- Carries 12 magnets on the shaft of a direct-driven wind generator and closes their magnetic circuit on the inside.
- Datum: the magnets' front face.
- Magnets: 19 mm wide, 34 long, 3 thick, inner arc radius 41.3; 0.51 mWb each.
- Stator outside them: 90 mm bore, 36 slots. The turbine must start in light wind, so the magnets must not lock onto the slots or pull the shaft sideways.
- Shaft: a knurled seat 20.08 mm across, from 18 to 34 behind the datum.
- A fixed bearing housing, 49 to 50 mm across, reaches 15.5 mm in behind the datum.
- Torque up to 18.5 N m.
- The head is lifted by hand, so mass counts.
- 20,000 a year.

Light starting decides where the magnets sit. Spaced evenly at 30 degrees, all 12 would meet the slots at once. The carrier's ribs hold them 28.3 degrees apart in two groups of six. Each group falls short by one 10 degree slot, so the pulls cancel in turn, and every magnet has a twin opposite. The ribs stand 1 mm high and leave 0.1 mm a side for glue.

The body is stacked from 0.5 mm sheets of M400-50A, stamped and interlocked. The front 18 mm are rings with a 56 mm opening, which clears the bearing housing by about 3 mm all round. The rear 16 mm have a 20 mm bore, pressed onto the knurl.

Six holes of 22 mm take about 0.28 kg out of the rear sheets. They leave 5.25 mm of steel under the magnets: 0.255 mWb over 5.25 × 34 mm is 1.4 T, so the flux still has room.

The model, in build123d:

```python
"""Magnet carrier."""

from build123d import *

STATOR_BORE = 90
STACK = 34
SLOTS = 36
POLES, MAGNET_W, MAGNET_T, AIR_GAP, GLUE = 12, 19, 3, 0.7, 0.05  # N35SH, north and south outward in turn
POLE_PITCH, SLOT_PITCH = 360 / POLES, 360 / SLOTS
MAGNET_PITCH = POLE_PITCH - 2 * SLOT_PITCH / POLES  # each six magnets fall short by one slot, so that their cogging cancels
MAGNET_ANGLES = [half + k * MAGNET_PITCH for half in (0, 180) for k in range(POLES // 2)]  # each has a twin opposite, so that their pull cancels too
MAGNET_R = STATOR_BORE / 2 - AIR_GAP
CARRIER_R = MAGNET_R - MAGNET_T - GLUE
CARRIER_RIB, CARRIER_HOLES, CARRIER_HOLE_D, CARRIER_PCD = 1, 6, 22, 50
CARRIER_RECESS_D, CARRIER_RECESS = 56, 18  # the front sheets are rings, and the rear bearing reaches in under the magnets
CARRIER_BORE = 20
LAMINATION, INTERLOCK = 0.5, (1.2, 4)  # the first sheet has windows for the next one's interlocks
CARRIER_LOCK_PCD = 68
UP = (Align.CENTER, Align.CENTER, Align.MIN)

gap = (MAGNET_ANGLES[-1] + 360) / 2
with BuildPart() as part:
    with BuildSketch():
        Circle(CARRIER_R + CARRIER_RIB)
        with Locations(*[Rot(0, 0, angle) * Pos(CARRIER_R, 0) for angle in MAGNET_ANGLES]):
            Rectangle(2 * MAGNET_T, MAGNET_W + 4 * GLUE, mode=Mode.SUBTRACT)
        Circle(CARRIER_R)
        Circle(CARRIER_BORE / 2, mode=Mode.SUBTRACT)
        with PolarLocations(CARRIER_PCD / 2, CARRIER_HOLES, gap):
            Circle(CARRIER_HOLE_D / 2, mode=Mode.SUBTRACT)
    extrude(amount=STACK)
    Cylinder(CARRIER_RECESS_D / 2, CARRIER_RECESS, align=UP, mode=Mode.SUBTRACT)
    with PolarLocations(CARRIER_LOCK_PCD / 2, CARRIER_HOLES, gap + 180 / CARRIER_HOLES):
        Box(*INTERLOCK, LAMINATION, align=UP, mode=Mode.SUBTRACT)

result = part.part
```
